How far a floor grinder's handle swings, and where it locks, is decided by this plate. A pair of them flanks a 60 mm square post.

Everything is measured from the hinge, an M16 bolt. The post slopes down to the front at 18 degrees and carries, on its middle line, a 12 mm locking pin at 50 mm and a 12 mm stop pin at 76 mm. From its working position the handle must swing 67.5 degrees up and 45 down, stop there, and lock every 22.5 degrees.

The handle's deck slopes down to the rear at 12 degrees in the working position. Its underside lies 4 mm below the hinge's axis and starts 74 mm behind it. A 34 mm tube runs along the outer face, 84 to 174 mm behind the hinge, and then bends outward.

People can put 1,800 N on the grips, 858 mm from the hinge, shared by the pair. 240 a year, outdoors.

The locking pin sits only 50 mm from the hinge, so it sees a large force: 1,800 × 858/50 = 31 kN, or 15.5 kN for each plate. In 8 mm of S355 the pin bears with about 160 MPa. The six holes lie 19.5 mm apart and leave 7.4 mm of metal between them, which is why I don't use a milder steel.

The plate is a disc of 66 mm radius, which keeps 10 mm outside the holes. Two teeth stand out to 84 mm and meet the stop pin at either end of the swing, so the locking pin isn't needed as a stop. A tongue runs 200 mm to the rear, its top edge against the deck's underside, and gives the tube a side to be welded to.

Laser cutting makes the whole outline in one pass. The pair is drilled in line after welding, so that one pin passes through both.

The part in build123d (millimetres):

```python
"""Handle cheek. The hinge's axis is the origin and the deck is drawn level: x runs forward along it, y up, z through the plate. In the working position all this is tipped 12 degrees, down to the rear."""

import math
from build123d import *

SIDES = (1, -1)


def polar(r, angle):
    return r * math.cos(math.radians(angle)), r * math.sin(math.radians(angle))


PLATE_T = 8
POST_SLOPE = 18
DECK_SLOPE = 12
HANDLE_STEP, HANDLE_SWING = 22.5, (-67.5, 45)  # in the top hole the machine lies back on its grips at 65 degrees, 10 past its balance with the machine's ballast weights swung to the rear
QUICK_R = 50
QUICK_D = 12
CHEEK_R = 66
DECK_T = 4
SWING_TOOTH = [(56, 6.1), (84, 6.1, 2), (82, 20, 6), (38, 50)]


def outline(points):
    """A face through corners (x, y) or (x, y, radius)."""
    spots, runs = [Vector(p[0], p[1]) for p in points], []
    for k, here in enumerate(spots):
        back, on = (spots[k - 1] - here).normalized(), (spots[(k + 1) % len(spots)] - here).normalized()
        r, half = (points[k][2] if len(points[k]) > 2 else 0), math.radians(back.get_angle(on)) / 2
        reach = r / math.tan(half)
        runs.append((here + back * reach, here + (back + on).normalized() * (r / math.sin(half) - r), here + on * reach) if r else (here,))
    arcs = [Edge.make_three_point_arc(*run) for run in runs if len(run) == 3]
    lines = [Edge.make_line(runs[k - 1][-1], run[0]) for k, run in enumerate(runs)]
    face = Face(Wire(arcs + lines))
    return face if face.normal_at().Z > 0 else -face


def rounds(d, z0, z1, spots=((0, 0),), mode=Mode.ADD):
    with Locations(*[(x, y, (z0 + z1) / 2) for x, y in spots]):
        Cylinder(d / 2, abs(z1 - z0), mode=mode)


def holes(d, z0, z1, spots=((0, 0),)):
    rounds(d, z0, z1, spots, Mode.SUBTRACT)


HINGE_HOLE = 16.1
QUICK_HOLE = QUICK_D + 0.1

pin, (high, low) = -POST_SLOPE - DECK_SLOPE, HANDLE_SWING
with BuildPart() as cheek:
    rounds(2 * CHEEK_R, 0, PLATE_T)
    extrude(outline([(0, -DECK_T), (-200, -DECK_T), (-200, -30, 8), polar(CHEEK_R, 257)]), PLATE_T)
    for s, end in zip(SIDES, HANDLE_SWING):
        extrude(Rot(0, 0, pin - end) * outline([(p[0], s * p[1], *p[2:]) for p in SWING_TOOTH]), PLATE_T)
    holes(HINGE_HOLE, 0, PLATE_T)
    holes(QUICK_HOLE, 0, PLATE_T, [polar(QUICK_R, pin - high - k * HANDLE_STEP) for k in range(round((low - high) / HANDLE_STEP) + 1)])

result = cheek.part
```
